Hollow sheet-steel posts hold up the roof of a display cabinet. Each post end needs a closing piece through which it is bolted to the 1 mm sheet of deck or roof.

Requirements, measured from the post's inner side face and inner front face:

- Clear inside of the post: 74 × 36 mm, with inner bend radii of 1.5 mm; the piece lies flush with the end.
- M6 bolts come from outside at (10.5, 18.5) and (63.5, 18.5). One fitter does this alone, and can't hold a nut inside at the same time.
- A cable passes between them at (36.5, 18.5), through a 22 mm grommet.
- Load on one end: 100 N along the post and 105 N sideways when the cabinet is tilted.
- The piece must fit all four post ends, left and right.
- 2,000 a year, indoors.

A flat plate does this job: laser cut from 2 mm DC01 with no fold. It measures 73.6 × 35.6 mm, which leaves 0.2 mm to the post on each side, so it locates itself for welding, and its 3 mm corners clear the bends. At the full 74 × 36 mm it would have no play, and a post folded a few tenths narrow wouldn't take it without force.

A lone fitter can't counter the bolts from inside, so two 8.7 mm holes take M6 clinch nuts. A thread in the deck would hold the bolt but not the post, which is why the threads sit here. The cable's hole lies midway between the nuts, with 9.5 mm of plate left to each nut's body.

The forces of about 100 N are small for two M6 bolts. One piece, with its nuts always in the same face, fits all four ends: that face looks into the post, so the plate lies one way up at the lower ends and is turned over, side to side, at the upper ones. The bolt holes lie evenly from side to side, and so meet the bolts at every end. A 22 mm cable hole at (36.5, 18.5) would land 1 mm out at two of the four ends and pinch the grommet. The hole is therefore 23 mm wide, with its centre at (37, 18.5), and clears the 22 mm hole in deck or roof at every end.

CAD program (OpenSCAD, mm):

```openscad
// Post foot, drawn in its place at the lower end of the right post.
//
// x runs from the cabinet's middle, y from its front, z from the plate's underside.
// The post's inner side face lies at x = 314.5, its inner front face at y = 701.5.

$fn = 96;

skin = 1;
stout = 1.5;
gauge = 2;
play = 0.2;         // to the post on each side
clinch_hole = 8.7;
loom_hole = 23;     // clears the grommet's 22 mm hole in deck or roof at all four ends
width = 780;
depth = 740;
half = width / 2;
post_in = 313;
post_y = 700;
post_bolts = [[325, 720], [378, 720]];
post_loom = [351.5, 720];   // midway between the bolts, so that the plate also fits turned over

eps = 0.01;


// A rectangle with corners of radius r, extruded along z.
module slab(start, end, us, vs, r) {
    translate([us[0], vs[0], start])
        linear_extrude(end - start)
            offset(r = r) offset(delta = -r)
                square([us[1] - us[0], vs[1] - vs[0]]);
}

module holes(start, end, d, points) {
    for (p = points)
        translate([p[0], p[1], start - eps])
            cylinder(d = d, h = end - start + 2 * eps);
}


difference() {
    slab(0, gauge,
         [post_in + stout + play, half - stout - play],
         [post_y + stout + play, depth - skin - stout - play], 3);
    holes(0, gauge, clinch_hole, post_bolts);
    holes(0, gauge, loom_hole, [post_loom]);
}
```
